- One of two side walls that hold the front idler of a mower's track.
- Datum: the idler's axis. X runs back, Z up.
- The axle is held by an M10 bolt through this wall. A 34 mm washer lies under its head's washer.
- The walls stand 60 mm apart on the edges of an upright cross web. The web spans X 114 to 122 and Z -51 to 15.
- The track's guide teeth wrap round the idler. At their roots they overlap the walls sideways, and their tips come within 47.5 mm of the axis.
- Push from the taut track at peak torque in reverse: 2.4 kN per wall, backward.
- Side force on a 30° bank: 515 N at the idler, shared by both walls.
- Needed: 1,200 a year. Always in mud.

Seen from the side, the wall joins a round eye at the axle to a tall edge at the web. I draw it as a taper: 26 mm radius round a 10.5 mm hole, widening to 74 mm at X 122. The eye supports the whole washer and stays 21 mm inside the tips of the guide teeth. The tall edge runs 4 mm past the web above and below, which leaves a ledge for the fillet welds.

The backward push is easy: beside the hole it gives 2,400 / (41.5 x 6.35) = 9 MPa. The side force matters more, because it bends the plate the weak way. Half of 515 N at 114 mm is 29 N m, and 6.35 mm plate takes that with 59 MPa at the web, well within mild steel.

It is one flat laser blank with no bend. Both walls have the same outline and stand the same way up, so one part serves both. It must not be turned over: the lowest 32 mm of the web would then have no wall beside it.

CAD program (build123d, mm):

```python
"""Fork cheek, drawn lying flat: the idler's axis is at X 0, Y 0, X runs back, Y is the brief's Z (up), and Z 0 is the middle of the plate's thickness."""

from math import acos, atan2, cos, degrees, dist, radians, sin
from build123d import *

PL6 = 6.35
TUBE = 50
CHANNEL_TOP = 182
IDLER_Z = 231
FORK_LENGTH = 122
SLEEVE_Z = CHANNEL_TOP + TUBE / 2


def polar(r, angle, centre=(0, 0)):
    return centre[0] + r * cos(radians(angle)), centre[1] + r * sin(radians(angle))


def wrapped(circles):
    """The line that a string takes anticlockwise round circles (x, y, r); r < 0 is a hollow, r = 0 a corner."""
    pairs = list(zip(circles, circles[1:] + circles[:1]))
    normals = [degrees(atan2(b[1] - a[1], b[0] - a[0]) - acos((a[2] - b[2]) / dist(a[:2], b[:2]))) for a, b in pairs]
    edges = []
    for k, (a, b) in enumerate(pairs):
        came, goes = normals[k - 1], normals[k]
        turn = (goes - came) % 360 - 360 * (a[2] < 0)
        if a[2]:
            edges.append(Edge.make_three_point_arc(*[polar(a[2], came + turn * f, a) for f in (0, 0.5, 1)]))
        edges.append(Edge.make_line(polar(a[2], goes, a), polar(b[2], goes, b)))
    return Wire(edges)


def hull(*circles):
    return Face(wrapped(list(circles)))


def discs(d, centres):
    return [Face(Wire.make_circle(d / 2, Plane((x, y, 0)))) for x, y in centres]


def pierce(faces, plane=Plane.XY, reach=1000):
    """Cuts these faces, laid on the plane, right through the piece in hand."""
    extrude([plane * face for face in faces], reach, both=True, mode=Mode.SUBTRACT)


shape = hull((FORK_LENGTH - 3, SLEEVE_Z - IDLER_Z - 28, 3), (FORK_LENGTH - 3, SLEEVE_Z - IDLER_Z + 40, 3), (0, 0, 26))
t = PL6
holes = discs(10.5, [(0, 0)])

with BuildPart() as plate:
    extrude(shape, t / 2, both=True)
    if holes:
        pierce(holes)

result = plate.part
```
